- Long side wall of a belt conveyor, between roller axes 1,800 apart. Heights from its underside, lengths from the discharge axis.
- Roller holders slide lengthwise at height 80: 43.6 high, 18.9 thick, with a 21.6 rib toward the belt.
- Holder screws' blocks: at 310 and 1,494, two M5 each, 32 apart; spanner access from outside. A motor covers the outside up to 260.
- A 25 mm rotating spacer passes at 0, height 80.
- Cross members: height 113, at 120, 640, 1,160 and 1,680; two M6 each, 26 apart.
- Underneath: M8 and M6 slot nuts, freely placed.
- Sheet guide hooks on near height 213.
- End caps: M5 on the inside, 28 and 50 from each end, height 17.5; 4 mm pin, height 165.
- Outside, M5, height 17.5: 330, 393, 437, 470, 560, 610, 705, 750, 850, 890, 995, 1,030.
- Load: 1,200 N lengthwise, 200 N m bending. About 80 °C. 100 yearly.

Nearly every neighbour needs a feature that runs the whole length, which is what an extrusion gives. I use 6063-T6, 220 high and 25 thick, with 2.7 mm walls round hollow chambers, anodised.

- The holder channel is 44 × 19.3 behind a 22 mm mouth, so holders slide with 0.4 play and cannot fall out.
- A T-slot underneath takes slot nuts anywhere. A second one outside, at height 113, sinks the cross members' screw heads.
- Near the top, a groove with a rounded lip holds the guide's hook.
- Above 130 the outer face curves inward on a 250 radius.

A plain 2.7 mm plate 220 high would see 200 N m / 21,800 mm³ = 9 MPa, so bending is no concern.

Only local work remains: two 53 × 43 windows for the spanner, the one at 310 clear of the motor, a 28 mm shaft passage at the end, and the drilled and tapped holes.

The model, in CadQuery:

```python
"""Left side.

y = 0 is at mid-length and the discharge axis at y = 900; z = 0 is the underside. The finished part has its inner face at x = 0 and its outer face at x = -25.
The places of the cable clips and the stop bracket are counted from a point 20 nearer the discharge than mid-length; BODY_Y allows for it.
"""

import math

import cadquery as cq

SLOT8 = (8.2, 4.5, 12.25, 20, 9)  # slot I8
SLOT6 = (6.2, 3, 9.75, 16.3, 7)  # slot I6
CLEAR = {4: 4.5, 5: 5.5, 6: 6.6, 8: 9, 10: 11, 16: 17.5}  # clearance holes
CORE = {4: 3.3, 5: 4.2, 6: 5, 8: 6.8, 10: 8.5, 20: 18.5}  # tapping drills
PITCH = {4: 0.7, 5: 0.8, 6: 1, 8: 1.25, 10: 1.5, 16: 2, 20: 1.5}  # M20 is a fine thread
LENGTH = 1800
BODY_Y = -20
SIDE_T = 25
SIDE_H = 220
CROWN_V, CROWN_R, TOP_R = 130, 250, 3
WALL, FLOOR_V = 2.7, 23
SCREW_WAY = 7  # a chamber that a screw crosses is narrower than its head
AXIS_V = 80
STRIP_V = 113
CHANNEL_H, CHANNEL_MOUTH, CHANNEL_LIP = 44, 22, 3
HEM_R = 2
HEM_V = 211
HEM_L = 4.5
GROOVE_MOUTH = 4.2
HEM_PLAY = 0.6  # on each side of the lip and behind the hem: the guide slides on over the tolerances of die and brake
DOWEL = (10, 165)
CROSS_YS = (-780, -260, 260, 780)
CROSS_PORT_Y = 13
TAIL_WINDOW = 306  # from the roller axes
MOTOR_WINDOW = 310  # on the left the drive end's window lies beyond the motor
COVER_R = 4
WINDOW_W, WINDOW_H, FRAME_HEAD_ROOM = 53, 43, 11
TONGUE_SCREWS = (28, 50)
TONGUE_SCREW_V = 17.5
TONGUE_THREAD = 12
DOWEL_D = 4
DOWEL_PLAY = 0.1
WINDOW_YS = (TAIL_WINDOW - LENGTH / 2, LENGTH / 2 - MOTOR_WINDOW)
GUIDE_T = 1.5
LIP_T, GROOVE_BACK = 2 * (HEM_R - HEM_PLAY), 2 * HEM_R + GUIDE_T + HEM_PLAY
GROOVE_FLOOR, GROOVE_ROOF = HEM_V - HEM_L - HEM_PLAY, HEM_V + HEM_R + GROOVE_MOUTH
SHAFT_PASSAGE = 28
ABUTMENT_SCREW_V = 16
MOTOR_CLIP_YS, STOP_CLIP_YS = range(-150, 551, 140), range(-115, 321, 145)  # on the left side's outer face
STATION_Y = 465
SHELF_SCREW_Y = 22
SIDE_SCREW_YS = sorted([*MOTOR_CLIP_YS, *STOP_CLIP_YS, STATION_Y - SHELF_SCREW_Y, STATION_Y + SHELF_SCREW_Y])
SIDES = (1, -1)


def section_plane():
    """The end of the profile, from which its section is extruded over LENGTH."""
    return cq.Workplane("XZ", origin=(0, LENGTH / 2, 0))


def bar(x0, x1, z0, z1):
    """A rectangle between two pairs of coordinates, over the whole length."""
    return section_plane().moveTo((x0 + x1) / 2, (z0 + z1) / 2).rect(x1 - x0, z1 - z0).extrude(LENGTH)


def rod(d):
    """A round bar on the axis of the dowel."""
    return section_plane().moveTo(*DOWEL).circle(d / 2).extrude(LENGTH)


def t_slot(slot):
    """The section of a profile slot, with its mouth at the origin and its floor toward +y."""
    mouth, lip, floor, wide, flat = slot
    half = [(mouth / 2, 0), (mouth / 2, lip), (wide / 2, lip), (wide / 2, floor - (wide - flat) / 2), (flat / 2, floor)]
    return half + [(-x, y) for x, y in reversed(half)]


def blind_thread(d, depth):
    """What drill and tap take out of a blind hole that runs from the origin toward +x."""
    drilled = depth + 2 * PITCH[d]
    return (
        cq.Workplane("XY")
        .polyline([(0, 0), (drilled + 0.3 * CORE[d], 0), (drilled, CORE[d] / 2), (depth, CORE[d] / 2), (depth, d / 2), (0, d / 2)])
        .close()
        .revolve(360, (0, 0), (1, 0))
    )


def side_outline(inset=0.0):
    """The outside of the side profile, or what lies inset within it."""
    r = CROWN_R - inset
    x, top = SIDE_T - CROWN_R, SIDE_H - inset
    angle = math.asin((top - CROWN_V) / r)
    return (
        section_plane()
        .moveTo(inset, inset)
        .lineTo(SIDE_T - inset, inset)
        .lineTo(SIDE_T - inset, CROWN_V)
        .threePointArc(
            (x + r * math.cos(angle / 2), CROWN_V + r * math.sin(angle / 2)),
            (x + r * math.cos(angle), top),
        )
        .lineTo(inset, top)
        .close()
        .extrude(LENGTH)
    )


low, high = AXIS_V - CHANNEL_H / 2, AXIS_V + CHANNEL_H / 2

chambers = (
    bar(0, SIDE_T, FLOOR_V, low - WALL)
    .union(bar(0, SIDE_T - SLOT6[2] - WALL, STRIP_V - SCREW_WAY / 2, STRIP_V + SCREW_WAY / 2))
    .union(bar(0, SIDE_T, STRIP_V + SLOT6[3] / 2 + WALL, GROOVE_FLOOR - WALL))
    .intersect(side_outline(WALL))
    .cut(bar(0, SIDE_T, DOWEL[1] - WALL / 2, DOWEL[1] + WALL / 2))
    .cut(rod(DOWEL_D + 2 * WALL))
)

slot8 = section_plane().polyline([(SIDE_T / 2 + x, y) for x, y in t_slot(SLOT8)]).close().extrude(LENGTH)
slot6 = section_plane().polyline([(SIDE_T - y, STRIP_V + x) for x, y in t_slot(SLOT6)]).close().extrude(LENGTH)

# groove of the guide's hem, around the lip that it hangs on
groove = (
    section_plane()
    .moveTo(0, GROOVE_FLOOR)
    .lineTo(HEM_PLAY, GROOVE_FLOOR)
    .lineTo(HEM_PLAY, HEM_V + HEM_PLAY)
    .threePointArc((HEM_R, HEM_V + HEM_PLAY + LIP_T / 2), (HEM_PLAY + LIP_T, HEM_V + HEM_PLAY))
    .lineTo(HEM_PLAY + LIP_T, GROOVE_FLOOR)
    .lineTo(GROOVE_BACK, GROOVE_FLOOR)
    .lineTo(GROOVE_BACK, GROOVE_ROOF)
    .lineTo(0, GROOVE_ROOF)
    .close()
    .extrude(LENGTH)
)

side = (
    side_outline()
    .edges("|Y").edges(">Z").edges(">X")
    .fillet(TOP_R)
    .cut(chambers)
    .cut(rod(DOWEL_D + DOWEL_PLAY))
    .cut(slot8)
    .cut(slot6)
    .cut(bar(CHANNEL_LIP, SIDE_T - WALL, low, high))  # channel of the roller holders
    .cut(bar(0, CHANNEL_LIP, AXIS_V - CHANNEL_MOUTH / 2, AXIS_V + CHANNEL_MOUTH / 2))
    .cut(groove)
)

side = (
    side.copyWorkplane(cq.Workplane("YZ", origin=(SIDE_T, 0, STRIP_V)))
    .pushPoints([(y + e * CROSS_PORT_Y, 0) for y in CROSS_YS for e in SIDES])
    .cboreHole(CLEAR[6], FRAME_HEAD_ROOM, SLOT6[2])
)

windows = (
    cq.Workplane("YZ", origin=(SIDE_T, 0, AXIS_V))
    .pushPoints([(y, 0) for y in WINDOW_YS])
    .rect(WINDOW_W, WINDOW_H)
    .extrude(-WALL)
    .edges("|X")
    .fillet(COVER_R)
)
side = side.cut(windows)

side = (
    side.copyWorkplane(cq.Workplane("YZ", origin=(CHANNEL_LIP, 0, AXIS_V)))
    .pushPoints([(y, e * ABUTMENT_SCREW_V) for y in WINDOW_YS for e in SIDES])
    .hole(CLEAR[5], CHANNEL_LIP)
)

thread = blind_thread(5, TONGUE_THREAD)
for y in TONGUE_SCREWS:
    for e in SIDES:
        side = side.cut(thread.translate((0, e * (LENGTH / 2 - y), TONGUE_SCREW_V)))

side = side.mirror("YZ")

# the drive shaft passes
side = (
    side.copyWorkplane(cq.Workplane("YZ", origin=(0, LENGTH / 2, AXIS_V)))
    .pushPoints([(0, 0)])
    .hole(SHAFT_PASSAGE)
)

# for the cable clips and the stop bracket
for y in SIDE_SCREW_YS:
    side = side.cut(thread.translate((-SIDE_T, y - BODY_Y, TONGUE_SCREW_V)))

result = side
```
